A robot's plastic tool flange needs a firm hold on the shaft of its gearmotor, and this piece gives it. The shaft is 6 mm thick with a flat 0.5 mm deep. Measured from the wrist's bend axis, the flat runs from 42 to 57 mm, the wrist's end wall lies at 41 mm and the back of the flange at 50 mm. Round the piece the wrist has a recess of 44 mm, with a 4 mm hole in its side at 46 mm for a key. The flange takes six M3 screws on a 21 mm circle. The gearmotor stalls at 2.0 N m, and the tool weighs 0.5 kg. Build 20 a year.

At stall the torque is 2.0 / 0.003 = 667 N at the shaft's surface. A plastic bore would give way there, so the load is first spread by metal. Aluminium holds a thread well enough and is light at the far end of the arm; at this number it is turned from bar, then drilled and tapped in a jig.

The hub fills the room between wall and flange: 8 mm long, from 42 to 50 mm, with 1 mm of air behind. At 30 mm diameter it clears the recess by 7 mm and carries the screw circle.

An M4 x 8 set screw bears on the flat at 46 mm, in line with the key's hole. It lies midway between two of the flange screws. These are countersunk from behind, so that nothing rubs on the wall, and each passes only 2.0 / (6 × 0.0105) = 32 N.

CAD program (build123d, mm):

```python
"""Flange hub. Aluminium; a set screw bears on the gearbox shaft's flat."""

import math
from dataclasses import dataclass, replace
from build123d import *

HERE, CUT = Location(), Mode.SUBTRACT
X = Vector(1, 0, 0)
Y = Vector(0, 1, 0)
OVER = Rot(0, 180, 0)


def facing(origin, way, across=None):
    """A place whose z points along way."""
    return Plane(origin, x_dir=across or (Y if abs(Vector(way).X) > 0.9 else X), z_dir=way).location


def polar(radius, angle):
    return radius * math.cos(math.radians(angle)), radius * math.sin(math.radians(angle))


def circle(radius, angles, z=0, start=0):
    """Places on a circle, at the given angles or so many evenly spaced."""
    angles = [start + k * 360 / angles for k in range(angles)] if isinstance(angles, int) else angles
    return [Pos(*polar(radius, angle), z) for angle in angles]


def many(things):
    return things if isinstance(things, list) else [things]


@dataclass
class Fixing:
    """Screws whose heads bear on the seats, z pointing outward. Their heat-set inserts begin grip below.
    They hold the hub to the flange and pass the torque into it."""
    d: float
    length: float
    grip: float
    seats: list
    insert: float = 6
    sunk: bool = False

    def on(self, frames):
        return replace(self, seats=[frame * seat for frame in many(frames) for seat in self.seats])


HAND = 57
LEAD = 0.5  # lead-in chamfer of seats and spigots
SUNK_HEAD = 6.72
SET_SCREW = 4
CLEARANCE = {2: 2.4, 3: 3.4, 4: 4.5, 6: 6.6}  # ISO 273, medium
COUNTERBORE = {2: 4.4, 3: 6.2, 4: 8, 6: 14}
GEARBOX_SHAFT = 6
FLANGE_THICK = 7
FLANGE_CIRCLES = (21, 45)
FLANGE_HUB = 30
FLANGE_HUB_Z = (42, HAND - FLANGE_THICK)
SET_SCREW_AT = sum(FLANGE_HUB_Z) / 2
HUB_SCREWS = Fixing(3, 12, FLANGE_HUB_Z[1] - FLANGE_HUB_Z[0], [seat * OVER for seat in circle(FLANGE_CIRCLES[0] / 2, 6, FLANGE_HUB_Z[0])], 4, True)


def boss(seats, d, z0, z1, mode=Mode.ADD):
    """A cylinder from z0 to z1 along the z of each seat."""
    with Locations(*[seat * Pos(0, 0, (z0 + z1) / 2) for seat in many(seats)]):
        Cylinder(d / 2, abs(z1 - z0), mode=mode)


def bore(seats, d, z0, z1):
    boss(seats, d, z0, z1, CUT)


def turned(profile, seat=HERE, mode=Mode.ADD):
    """A profile of (radius, z) revolved about the z of the seat."""
    with BuildPart(mode=Mode.PRIVATE) as ring:
        with BuildSketch(Plane.XZ):
            Polygon(*profile, align=None)
        revolve(axis=Axis.Z)
    add([place * ring.part for place in many(seat)], mode=mode)


def screw_holes(fixing, head_room=0):
    """The clearance holes of a fixing, counterbored head_room deep."""
    bore(fixing.seats, CLEARANCE[fixing.d], -fixing.grip - 0.3, 0)
    if fixing.sunk:
        turned([(0, 1), (SUNK_HEAD / 2, 1), (SUNK_HEAD / 2, 0), (0, -SUNK_HEAD / 2)], fixing.seats, CUT)
    if head_room:
        bore(fixing.seats, COUNTERBORE[fixing.d], 0, head_room)


radius, (back, front) = FLANGE_HUB / 2, FLANGE_HUB_Z
with BuildPart() as hub:
    turned([(GEARBOX_SHAFT / 2, back), (radius - LEAD, back), (radius, back + LEAD), (radius, front - LEAD), (radius - LEAD, front),
            (GEARBOX_SHAFT / 2, front)])
    screw_holes(HUB_SCREWS)
    bore(facing((0, 0, SET_SCREW_AT), Y), SET_SCREW, 0, FLANGE_HUB)

result = hub.part
```
